A carrier for the receiver board of a small robot. It hangs over the battery cells and has to come off whenever the cells are changed: two screws at most, no loose nuts, and the board stays on it.

Datum: the line through the two support holes, midway between them.
- Two upright posts, front and rear, with inner faces 65 mm apart. Each has a 4.2 mm hole on the datum line.
- The cells' tops lie 10.3 mm below the line.
- Board: 50 mm (left to right) × 52 mm, 1.6 mm thick, with 3.2 mm holes on a 40 mm square. Solder legs stand 1.8 mm out below it.
- A push button stands 1.5 mm past the board's left end and must stay in reach.
- Board and fittings weigh about 30 g.

10 a year.

The posts ask for two upright faces 65 mm apart and the board for a floor between them, so the tray is a U. It is 1 mm DC01 steel, laser-cut with two bends and nickel-plated. The left and right ends stay open, which leaves the button free. The length is 50 mm, like the board.

The flanges are 15.5 mm high. Each has a 5.4 mm hole on the centreline, 7.5 mm above the underside, for a clinched M4 nut. Two screws through the posts then hold the tray, and no nut can drop among the cells. The underside clears the cells by 2.8 mm.

The floor has a grid of 4.2 mm holes at 10 mm pitch. Four of them form the board's 40 mm square and take clinched standoffs, which hold the board 3 mm above the floor, clear of its solder legs.

The flanges also have four upright slots each, 4.4 × 9 mm. Their top corners are rounded to 3 mm, because hands lift the tray there.

CAD program (CadQuery, mm):

```python
"""Board tray. Its nuts are clinched in: with two screws out it lifts off, board and all, and the middle cells lie open.
The origin is the middle of the underside, 7.5 mm below the line through the support holes; x runs to the right, y to the rear.
POST_Z (a post's lowest hole) and TRAY_Z (the underside) are heights above the ground."""

from math import cos, radians, sin
import cadquery as cq

HOLDER_W = 71
STRIP_T = 1
STRIP_R = 0.5
PITCH = 10
STRIP_HOLE = 4.2
POST = dict(holes=5, flat=27.5, offset=3, angle=20)
POST_Z = 32.5
TRAY_L, TRAY_H, TRAY_Z, TRAY_CORNER, TRAY_HOLES = 50, 15.5, 64.5, 3, 5
TRAY_W = HOLDER_W - 2 * POST["offset"]
SLOT_W, SLOT_L, SLOT_Z = 4.4, 9, 8
CLINCH_HOLE = 5.4


def knees_passed(s, flat, offset, angle, **_):
    """How much of each of a joggle's two bends lies before s: 0, 1, or a half for a hole on the bend."""
    return [0.5 if abs(s - knee) < STRIP_R else float(s > knee) for knee in (flat, flat + offset / sin(radians(angle)))]


def on_strip(s, holes, flat, offset, angle):
    """(x, z, slope) of a joggled strip's middle plane, s along it from the first hole."""
    climbed = min(max(s - flat, 0), offset / sin(radians(angle)))
    up, down = knees_passed(s, flat, offset, angle)
    return s - climbed * (1 - cos(radians(angle))), STRIP_T / 2 + climbed * sin(radians(angle)), angle * (up - down)


POST_TOP_Z = POST_Z + on_strip((POST["holes"] - 1) * PITCH, **POST)[0]

inside = (
    cq.Workplane("XY", origin=(0, 0, STRIP_T))
    .box(TRAY_L, TRAY_W - 2 * STRIP_T, TRAY_H, centered=(True, True, False))
    .edges("|X and <Z")
    .fillet(STRIP_R)
)
wall_holes = (
    cq.Workplane("XZ")
    .pushPoints([(k * PITCH, SLOT_Z) for k in (-2, -1, 1, 2)])
    .slot2D(SLOT_L, SLOT_W, 90)
    .pushPoints([(0, POST_TOP_Z - TRAY_Z)])
    .circle(CLINCH_HOLE / 2)
    .extrude(TRAY_W / 2, both=True)
)
floor_holes = (
    cq.Workplane("XY")
    .rarray(PITCH, PITCH, TRAY_HOLES, TRAY_HOLES)
    .circle(STRIP_HOLE / 2)
    .extrude(STRIP_T)
)

tray = (
    cq.Workplane("XY")
    .box(TRAY_L, TRAY_W, TRAY_H, centered=(True, True, False))
    .edges("|X and <Z")
    .fillet(STRIP_R + STRIP_T)
    .cut(inside)
    .edges("|Y and >Z")
    .fillet(TRAY_CORNER)
    .cut(wall_holes)
    .cut(floor_holes)
)

result = tray
```
